Under a 22 g indoor quadcopter, this part carries four upright motors (6 mm across, 15 mm long, at x and y = ±24.75, lower ends at z = 5.4; z from the floor, nose toward -y), a 27 x 17 x 7.5 mm cell lying across at z = 6.7, and a 0.8 mm circuit board at z = 15 with 2.7 mm holes at (±9.3, -14) and (±7.2, 11.3). It meets the upper body at z = 14.2, climbing at the nose to the bezel's axis at z = 16, and shares with it a 3.1 mm bored cap outside each motor, a 7.3 mm guard collar, a 9 mm bezel neck at the nose and a 7.4 mm wide charging socket, flared to 8 mm at its mouth, at the tail, while a foot with a 2 mm stem goes under each motor. Each motor twists with up to 1 mN m, needs air, and sends two hidden 0.6 mm leads to the board; 200,000 are needed a year.

Except for the caps, everything here goes in from above or below, so I shape the part to draw along z: ABS, injection moulded without slides, with 1 mm walls, thinned to 0.6 mm beside each guard's collar, and about 1° of draft.

Each motor gets a 6.1 mm bore with three ribs to 5.8 mm that its can crushes. At 1 mN m they share 1 / 3 = 0.33 N. Three more ribs carry the can 2.4 mm above the pod's floor, which leaves room for the leads to turn into a 1.5 mm groove. Four 1.5 mm slots, open at the bottom, let air reach the can and still mould without slides.

The cell's tray is 28 x 18 mm, about 0.5 mm clear all round, with vents below. Four wells carry the board, and their 1 mm floors take 1.2 mm screws from below. Tongues at y = ±5 guide the board down. Outside each pod stands part of a 3 mm peg, ribbed to 3.2 mm, so that the cap ties this part to the upper body.

CAD program (build123d, mm):

```python
"""Lower shell."""

import functools
import math
from build123d import *

ROTOR_PITCH = 49.5
POD_XY = ROTOR_PITCH / 2
ARM = POD_XY * math.sqrt(2)
ARM_ANGLES = {"front left": -45, "rear right": 135, "front right": -135, "rear left": 45}
CLOCKWISE = ["front left", "rear right"]
PODS = {name: Rot(0, 0, angle) * Pos(ARM, 0, 0) for name, angle in ARM_ANGLES.items()}  # x points outward
WALL = 1
DRAFT = 1
SEAM = 14.2
FIT = 0.1  # play a side between mouldings
NOSE_Y = -21.5
NOSE_Z = 16
SNOUT_RIM = [(6.5, -23), (6.6, -21.6), (7.5, -20), (9.4, -18.9)]
FRONT_RIM = [(12.6, -18.4), (15.5, -19)]
SIDE_RIM = [(17.7, -13.2), (17.1, -7), (17.1, 0), (16.9, 6.5), (17.5, 12.8)]
TAIL_RIM = [(0, 16.1), (6.5, 16), (12.8, 17.2)]
ARM_ROWS = [(26.5, 2.4), (30, 2.7), (33.5, 3.2)]  # from the centre, half width
RIDGE_ROWS = [0, 11, 21]  # where the body's sections cross the line of an arm
SNOUT_ROWS = [0, -12, -19, -23]  # and the centre line
SPINE_Y, SPINE_Z = -10.5, 23.8  # the highest point of the back
SPINE_R, SPINE_NOSE_R = 64, 48  # behind it, and ahead of it
SPINE_HALF_W = 7.1
DECK = [(-30, 17.5), (-23, 18.4), (-16, 20), (-8, 20.9), (0, 20.6), (8, 19.6), (16, 18.1), (30, 17)]  # y, z beside the spine
BELLY = [(-30, 12), (-22, 9.7), (-16, 7.4), (-8, 7.1), (0, 7.1), (8, 7.3), (16, 8.2), (30, 11)]  # y, z
ARM_TOP, ARM_BOTTOM = 17.5, 11.3
ARM_BLEND = (18, 28.5)  # from the centre, where the body runs out into an arm
SHOULDER = {1: 1.6, -1: 1.3}  # how widely the back and the belly roll off to the seam
SNOUT_SHOULDER = 3.5
POD_D = 8.6
POD_END_D = 8.2
POD_TOP, POD_BOTTOM = 21.5, 2
POD_BULGE = 0.7  # toward the arm, over the leads
POD_BLEND = 2.6
POD_TOP_EDGE, POD_BOTTOM_EDGE = 0.3, 0.7
BORE_D = 6.1  # for the 6 mm can, at its seat
GRIP_D, GRIP_L, GRIP_ANGLE = 5.8, 2.5, 105  # three sharp ribs that the can crushes, and which take its torque
SLOT_W, SLOT_TOP = 1.5, 9.1
GROOVE_W, GROOVE_R = 1.5, 3.75  # for the motor leads
RIB = 1
CAP_Z = 14.5
CAP_SEAT = 4.5
CAP_BOSS_D = 5.5  # the pod swells to a round, flat seat for it
PEG_D, PEG_END = 3, 7  # part of it on each shell, so that the cap binds them like a ferrule
PEG_RIBS_D, PEG_RIB_LAND = 3.2, 0.1  # over four narrow ribs along it, which give way and spare the cap
FOOT_HOLE_D = 2
MOTOR_D, MOTOR_L = 6, 15
POD_LID = POD_TOP - WALL
MOTOR_Z = POD_LID - FIT
MOTOR_SEAT = MOTOR_Z - MOTOR_L
PIPS = {"A": 1, "B": 2}  # so many under each blade and under its arm tell which propeller goes where
PIP_D, PIP_H, PIP_PITCH = 0.9, 0.22, 1.6
ARM_PIP = 25.2
COLLAR_D, COLLAR_BACK = 7.3, 0.25  # a band that joins the struts behind the can, inside the pod; its centre lies toward the arm
COLLAR_H, COLLAR_SUNK = 1.6, 0.9  # it lies in a rebate of each shell, so deep in the lower one
COLLAR_END = 1.9  # outward of the motor axis; the rebate's ends set the guard's direction
COLLAR_PLAY = 0.04  # in the shells, which so take a knock before the can does
BEZEL_D = 13
BEZEL_NECK_D = 9
POUCH_L = 25
CELL_W = 17
CELL_BOARD_L = 2
CELL_L = POUCH_L + CELL_BOARD_L
CELL_PLAY = 0.5
TRAY_Z = 5.7
CELL_Z = TRAY_Z + WALL
TRAY_VENT_W, TRAY_VENT_L, TRAY_VENT_PITCH = 1.2, 10, 4
SIDE_RIB_Y = 5
BOARD_Z, BOARD_T = 15, 0.8
BOARD_TOP = BOARD_Z + BOARD_T
TONGUE_X, TONGUE_LEAD = 14.4, 0.8  # the tongues' inner faces, and their points above the board
SCREWS = [(side * x, y) for x, y in ((9.3, -14), (7.2, 11.3)) for side in (1, -1)]
SCREW_D = 1.2
WELL_D, WELL_BORE, WELL_FLOOR, WELL_Z = 4.6, 2.5, 1, 7.4
SCREW_Z = BOARD_Z - WELL_FLOOR
SOCKET_W, SOCKET_L, SOCKET_H = 7.4, 5, 2.45  # micro-USB B, Amphenol 10118194
SOCKET_FLARE = 0.3
SOCKET_MOUTH_Y = 15.4  # the plug's grip stops 1.3 short of it, clear of the tail
UP = (Align.CENTER, Align.CENTER, Align.MIN)
DOWN = (Align.CENTER, Align.CENTER, Align.MAX)
LEAN = math.tan(math.radians(DRAFT))


def curve(points, parameters=None):
    """A smooth curve through the points, as a function of their number."""
    spline = Edge.make_spline([Vector(*p) for p in points], parameters=parameters or list(range(len(points)))).geom_adaptor()
    return lambda t: Vector(spline.Value(t))


def profile(rows):
    """A smooth function through the rows (place, value)."""
    line = curve(rows, [place for place, _ in rows])
    return lambda place: line(place).Y


def ease(value, start, end):
    return 0.5 + 0.5 * math.erf(2.6 * ((value - start) / (end - start) - 0.5))


def on_arm(end, along, across=0):
    """A place in plan on the left front (end -1) or left rear (end 1) arm."""
    return (along + across) / math.sqrt(2), end * (along - across) / math.sqrt(2)


def spine_height(y):
    radius = SPINE_R if y > SPINE_Y else SPINE_NOSE_R
    return SPINE_Z - radius + math.sqrt(radius ** 2 - (y - SPINE_Y) ** 2)


deck_height, belly_height = profile(DECK), profile(BELLY)
NOSE_RAMP = (NOSE_Z - SEAM) / (SNOUT_RIM[-1][1] - NOSE_Y - WALL / 2)  # the seam climbs to the bezel's axis


def crown(x, y, side):
    """Height of the back (side 1) or the belly (side -1), before it rolls off to the seam."""
    in_arm = ease(math.hypot(x, y), *ARM_BLEND) * ease(x, SPINE_HALF_W, SIDE_RIM[2][0])
    body = belly_height(y) if side < 0 else deck_height(y) + (spine_height(y) - deck_height(y)) * math.exp(-abs(x / SPINE_HALF_W) ** 3.5)
    return body + ((ARM_TOP if side > 0 else ARM_BOTTOM) - body) * in_arm


def rim_point(rim, t, ridge, inset):
    way, ahead = (ridge - rim(t)).normalized(), (rim(t + 0.001) - rim(t - 0.001)).normalized()
    return rim(t) + way * (inset / way.cross(ahead).length)


def flank(foot, ridge, side, inset, rise=0.0, roundness=0.0):
    """Half a section: it leaves the seam upright, with draft, and rolls over to the ridge."""
    span, points = (ridge - foot).length, []
    shoulder = SHOULDER[side] + (SNOUT_SHOULDER - SHOULDER[side]) * roundness
    for u in (k / 16 for k in range(17)):
        run = span * u * u * (2 - u)
        lift = math.sqrt((math.cosh(span / shoulder) - math.cosh((span - run) / shoulder)) / (math.cosh(span / shoulder) - 1))
        spot = foot + (ridge - foot) * ((run + 8 * LEAN * lift * (1 - run / span)) / span)
        points.append((spot.X, spot.Y, (SEAM + rise) * (1 - lift) + (crown(spot.X, spot.Y, side) - side * inset) * lift))
    return Edge.make_spline(points, parameters=list(range(17)))


def stations(last, count):
    return [last * (1 - math.cos(math.pi * k / count)) / 2 for k in range(count + 1)]


def closed(edges):
    """The flat face of an open run of edges, shut by a line."""
    run = Wire(edges)
    return Face(Wire([*run.edges(), Edge.make_line(run @ 1, run @ 0)]))


@functools.cache
def skin(side, inset=0.0):
    """The body above (side 1) or below (side -1) the seam: four arms and the snout, each lofted outward from the centre. With inset, the room inside."""
    front = curve(SNOUT_RIM + FRONT_RIM + [on_arm(-1, s, -w) for s, w in ARM_ROWS])
    left = curve([on_arm(-1, s, w) for s, w in ARM_ROWS[::-1]] + SIDE_RIM + [on_arm(1, s, w) for s, w in ARM_ROWS])
    half_tail = TAIL_RIM + [on_arm(1, s, -w) for s, w in ARM_ROWS]
    tail = curve([(-x, y) for x, y in half_tail[:0:-1]] + half_tail)
    rows = RIDGE_ROWS + [s for s, _ in ARM_ROWS]
    last, snout_last = len(rows) - 1, len(SNOUT_ROWS) - 1
    along_arm, along_snout = profile(list(enumerate(rows))), profile(list(enumerate(SNOUT_ROWS)))
    faces = []
    for end, rim, first in ((-1, front, snout_last), (1, tail, last)):
        sections = []
        for t in stations(last, 18):
            ridge = Vector(on_arm(end, along_arm(t)))
            sections.append(Wire([flank(rim_point(*place, ridge, inset), ridge, side, inset) for place in ((rim, first + t), (left, last + end * t))]))
        faces += [*Shell.make_loft(sections).faces(), closed(sections[-1].edges())]
    faces += [face.mirror(Plane.YZ) for face in faces]
    root = rim_point(front, snout_last, Vector(0, 0), inset)
    ramp = 0 if inset and side > 0 else NOSE_RAMP
    sections = []
    for t in stations(snout_last, 12):
        ridge = Vector(0, along_snout(t))
        foot = rim_point(front, snout_last - t, ridge, inset)
        half = flank(foot, ridge, side, inset, ramp * (root.Y - foot.Y), math.sin(t / snout_last * math.pi / 2) ** 2)
        sections.append(Wire([half, half.mirror(Plane.YZ)]))
    snout = [*Shell.make_loft(sections).faces(), closed(sections[-1].edges())]
    on_seam = lambda some, slope: [e for f in some for e in f.edges() if abs((e @ 0.5).Z - SEAM - slope * (root.Y - (e @ 0.5).Y)) < 1e-5]
    parting = [closed(on_seam(faces, 0)), closed(on_seam(snout, ramp))]
    return Solid(Shell(faces + snout + parting))


def half_pod(side):
    """The outside of a pod above or below the seam."""
    with BuildPart() as pod:
        with BuildSketch(Plane.XY.offset(SEAM)), Locations((-POD_BULGE / 2, 0)):
            Ellipse((POD_D + POD_BULGE) / 2, POD_D / 2)
        if side > 0:
            with BuildSketch(Plane.XY.offset(POD_TOP)):
                Circle(POD_END_D / 2)
        else:
            with BuildSketch(Plane.XY.offset(POD_BOTTOM)), Locations((-POD_BULGE / 2, 0)):
                Ellipse((POD_END_D + POD_BULGE) / 2, POD_END_D / 2)
        loft()
        end = pod.faces().sort_by(Axis.Z)[-1 if side > 0 else 0]
        chamfer(end.edges(), POD_TOP_EDGE if side > 0 else POD_BOTTOM_EDGE)
    return pod.part


def half_peg(side):
    """The seat of a cap and the ribbed peg that it is pressed on, split at the seam."""
    with BuildPart() as peg:
        with BuildSketch(Plane.YZ.offset(CAP_SEAT)), Locations((0, CAP_Z)):
            RegularPolygon((PEG_RIBS_D + PEG_RIB_LAND) / 2, 4, rotation=45)
            Circle(PEG_RIBS_D / 2, mode=Mode.INTERSECT)
            Circle(PEG_D / 2)
        extrude(amount=PEG_END - CAP_SEAT)
        with Locations(Plane.YZ.offset(PEG_END).shift_origin((PEG_END, 0, CAP_Z))):
            Cone(PEG_D / 2 - 0.4 + PEG_END, PEG_D / 2 - 0.4, PEG_END, align=DOWN, mode=Mode.INTERSECT)  # lead-in
        with Locations(Plane.YZ.offset(CAP_SEAT).shift_origin((CAP_SEAT, 0, CAP_Z))):
            Cone(CAP_BOSS_D / 2 + 0.3, CAP_BOSS_D / 2, CAP_SEAT - MOTOR_D / 3, align=DOWN)
        split(bisect_by=Plane.XY.offset(SEAM), keep=Keep.TOP if side > 0 else Keep.BOTTOM)
    return peg.part


def pod_root(edge):
    """Whether an edge lies where an arm meets its pod."""
    spot = edge @ 0.5
    return 0.1 < abs(spot.Z - SEAM) < 4 and math.hypot(spot.X, spot.Y) < ARM and math.hypot(abs(spot.X) - POD_XY, abs(spot.Y) - POD_XY) < POD_D / 2 + POD_BULGE + 0.3


def outside(side):
    """One half of the aircraft as a solid: body, arms and pods."""
    with BuildPart() as half:
        add(skin(side))
        with Locations(*PODS.values()):
            add(half_pod(side))
        fillet(half.edges().filter_by(pod_root), POD_BLEND)
        with Locations(*PODS.values()):
            add(half_peg(side))
        with BuildSketch(Plane.XZ.offset(-NOSE_Y)), Locations((0, NOSE_Z)):
            Rectangle(1.5 * BEZEL_D, 1.5 * BEZEL_D)
        extrude(amount=BEZEL_D, mode=Mode.SUBTRACT)  # the bezel's seat
    return half.part


def nose_wall():
    """What is left standing across the room at the nose."""
    with BuildPart() as wall:
        with BuildSketch(Plane.XZ.offset(-NOSE_Y - WALL)), Locations((0, NOSE_Z)):
            Rectangle(1.5 * BEZEL_D, 1.5 * BEZEL_D)
        extrude(amount=BEZEL_D)
    return wall.part


def nose_and_tail_openings():
    with BuildPart() as openings:
        with BuildSketch(Plane.XZ.offset(-NOSE_Y - WALL - 0.2)), Locations((0, NOSE_Z)):
            Circle(BEZEL_NECK_D / 2 + FIT)
        extrude(amount=2 * WALL)
        with Locations((0, SOCKET_MOUTH_Y, BOARD_Z - SOCKET_H / 2)):
            Box(SOCKET_W + 2 * SOCKET_FLARE + 3 * FIT, SOCKET_L, SOCKET_H + 2 * SOCKET_FLARE + 3 * FIT)  # charging port
    return openings.part


def motor_bore(side):
    """The room for the can in half a pod, with its draft."""
    end = POD_LID if side > 0 else POD_BOTTOM + WALL
    seat = POD_LID if side > 0 else MOTOR_SEAT
    with BuildPart() as bore:
        with BuildSketch(Plane.XZ):
            Polygon((0, end), *[(BORE_D / 2 + side * (seat - z) * LEAN * 0.6, z) for z in (end, SEAM - side)], (0, SEAM - side), align=None)
        revolve(axis=Axis.Z)
    return bore.part


def upright(origin, angle):
    """An upright plane that faces this way in plan; its y is the height over the floor."""
    way = Vector(1, 0).rotate(Axis.Z, angle)
    return Plane(origin, x_dir=Vector(0, 0, 1).cross(way), z_dir=way)


def collar(play=0.0):
    """The band that joins a guard's struts behind the can, as a solid; with play, its rebate in the shells."""
    with BuildPart() as ring:
        with Locations((-COLLAR_BACK, 0, SEAM - COLLAR_SUNK - play)):
            Cylinder(COLLAR_D / 2 + play, COLLAR_H + 2 * play, align=UP)
        chamfer(ring.edges().filter_by(GeomType.CIRCLE), 0.45, 0.12, reference=ring.faces().filter_by(GeomType.CYLINDER)[0])  # lead-in
        split(bisect_by=Plane.YZ.offset(COLLAR_END + play), keep=Keep.BOTTOM)
    return ring.part


def tray(grow):
    """The cell's pocket in the belly, grown all round."""
    with BuildPart() as pocket:
        with BuildSketch(Plane.XY.offset(CELL_Z - grow)):
            RectangleRounded(CELL_L + 2 * (CELL_PLAY + grow), CELL_W + 2 * (CELL_PLAY + grow), 1.2 + grow)
        extrude(amount=4 + grow, taper=-2 * DRAFT)
        fillet(pocket.faces().sort_by(Axis.Z)[0].edges(), 0.5 + grow)
    return pocket.part


def lower_pod_room():
    """Inside a lower pod: the bore, three ribs that the can stands on, the groove for its leads, and the rebate for the guard's collar."""
    floor = POD_BOTTOM + WALL
    with BuildPart() as room:
        add(motor_bore(-1))
        with BuildSketch(Plane.XY.offset(MOTOR_SEAT)), PolarLocations(MOTOR_D / 2, 3, -90, 270):
            Rectangle(2.4, RIB)
        extrude(amount=floor - MOTOR_SEAT - 1, taper=-DRAFT, mode=Mode.SUBTRACT)
        with BuildSketch(Plane.XY.offset(floor)), Locations((-GROOVE_R + 1, 0)):
            RectangleRounded(2, GROOVE_W, 0.3)
        extrude(amount=SEAM - floor + 1, taper=-0.6 * DRAFT)
        with BuildSketch(Plane.XZ):
            Polygon((-GROOVE_R + 0.5, ARM_BOTTOM - 1.6), (-GROOVE_R + 0.5, SEAM), (-GROOVE_R - 3.2, SEAM - 0.3), align=None)
        extrude(amount=GROOVE_W / 2 + 0.2, both=True)
        add(collar(COLLAR_PLAY))
    return room.part


def grip_ribs():
    """V ribs in a lower pod: they guide the can from the rim down, and bite on it over the seat."""
    with BuildPart() as rib:
        for z, tip in ((MOTOR_SEAT - 0.5, GRIP_D / 2), (MOTOR_SEAT + GRIP_L, GRIP_D / 2), (MOTOR_SEAT + GRIP_L + 1, MOTOR_D / 2),
                       (SEAM - COLLAR_SUNK - 1.1, MOTOR_D / 2), (SEAM - COLLAR_SUNK - 0.2, MOTOR_D / 2 + 0.2)):
            with BuildSketch(Plane.XY.offset(z)):
                Polygon((tip, 0), (tip + 0.4, -0.3), (tip + 0.4, 0.3), align=None)
        loft(ruled=True)
    with BuildPart() as ribs, PolarLocations(0, 3, -GRIP_ANGLE, 3 * GRIP_ANGLE):
        add(rib.part)
    return ribs.part


def pod_slots():
    with BuildPart() as slots:
        for angle in range(45, 360, 90):
            with BuildSketch(upright((0, 0), angle).offset(MOTOR_D / 2 - 0.2)) as slot:
                with Locations((0, SLOT_TOP / 2)):
                    Trapezoid(SLOT_W + SLOT_TOP * LEAN, SLOT_TOP, 90 - DRAFT)
                fillet(slot.vertices().group_by(Axis.Y)[-1], 0.45)
            extrude(amount=2)
    return slots.part


def pip(spot):
    """A small mark that hangs from this place on an underside."""
    with BuildPart() as mark, Locations(spot - Vector(0, 0, PIP_H)):
        Cone(PIP_D / 2 - 0.1, PIP_D / 2, 2 * PIP_H, align=UP)
    return mark.part


def tongue(y):
    """It stands on a rib, locates the upper shell with its back, and the board by a notch."""
    back = profile([(b, a) for a, b in SIDE_RIM])(y) - WALL - 1.5 * FIT
    with BuildPart() as post:
        for z, inner, outer, thick in ((SEAM, TONGUE_X, back, RIB), (BOARD_Z, TONGUE_X, back - FIT, RIB), (BOARD_TOP, TONGUE_X, back - 0.5, RIB - FIT / 2),
                                       (BOARD_TOP + TONGUE_LEAD, TONGUE_X + 0.25, TONGUE_X + 0.65, 0.4)):
            with BuildSketch(Plane.XY.offset(z)), Locations(((inner + outer) / 2, y)):
                Rectangle(outer - inner, thick)
        loft(ruled=True)
        mirror(about=Plane.YZ)
    return post.part


with BuildPart() as room:
    add(skin(-1, WALL))
    add(nose_wall(), mode=Mode.SUBTRACT)
    add(tray(0))
    with Locations(*PODS.values()):
        add(lower_pod_room())
    with BuildSketch(Plane.XY.offset(SEAM + 1)), GridLocations(2 * TONGUE_X + 5, 2 * SIDE_RIB_Y, 2, 2):
        Rectangle(5, RIB)
    extrude(amount=TRAY_Z - SEAM - 0.5, taper=-0.6 * DRAFT, mode=Mode.SUBTRACT)  # ribs at the ends of the cell
    with BuildSketch(Plane.XY.offset(SEAM + 0.3)), Locations((0, SOCKET_MOUTH_Y - SOCKET_L - RIB / 2 - 2 * FIT)):
        Rectangle(2 * SCREWS[2][0] - WELL_BORE - 1, RIB)
    extrude(amount=TRAY_Z - SEAM, taper=-0.6 * DRAFT, mode=Mode.SUBTRACT)  # wall between the cell and the socket
with BuildPart() as shell:
    add(outside(-1))
    add(tray(WALL))
    add(room.part, mode=Mode.SUBTRACT)
    add([tongue(y) for y in (-SIDE_RIB_Y, SIDE_RIB_Y)])
    with Locations(*[(x, y, BOARD_Z) for x, y in SCREWS]):  # screw wells, which carry the board
        Cone(WELL_D / 2 + (BOARD_Z - WELL_Z) * LEAN, WELL_D / 2, BOARD_Z - WELL_Z, align=DOWN)
        Cylinder(SCREW_D / 2 + FIT, 3 * WALL, mode=Mode.SUBTRACT)
        with Locations((0, 0, -WELL_FLOOR)):
            Cone(WELL_BORE / 2 + SCREW_Z * LEAN, WELL_BORE / 2, SCREW_Z, align=DOWN, mode=Mode.SUBTRACT)
    add(nose_and_tail_openings(), mode=Mode.SUBTRACT)
    with Locations(*PODS.values()):
        add(pod_slots(), mode=Mode.SUBTRACT)
        add(grip_ribs())
        Cylinder(FOOT_HOLE_D / 2, POD_BOTTOM + 2 * WALL, align=UP, mode=Mode.SUBTRACT)
    for name, pod in PODS.items():
        for k in range(PIPS["A" if name in CLOCKWISE else "B"]):
            x, y, _ = (pod * Pos(ARM_PIP + k * PIP_PITCH - ARM, 0, 0)).position
            add(pip(Vector(x, y, crown(abs(x), y, -1))))
    with BuildSketch(Plane.XY.offset(TRAY_Z - 1)), GridLocations(TRAY_VENT_PITCH, 0, 5, 1):
        SlotOverall(TRAY_VENT_L, TRAY_VENT_W, rotation=90)
    extrude(amount=WALL + 2, mode=Mode.SUBTRACT)  # vents under the cell

result = shell.part
```
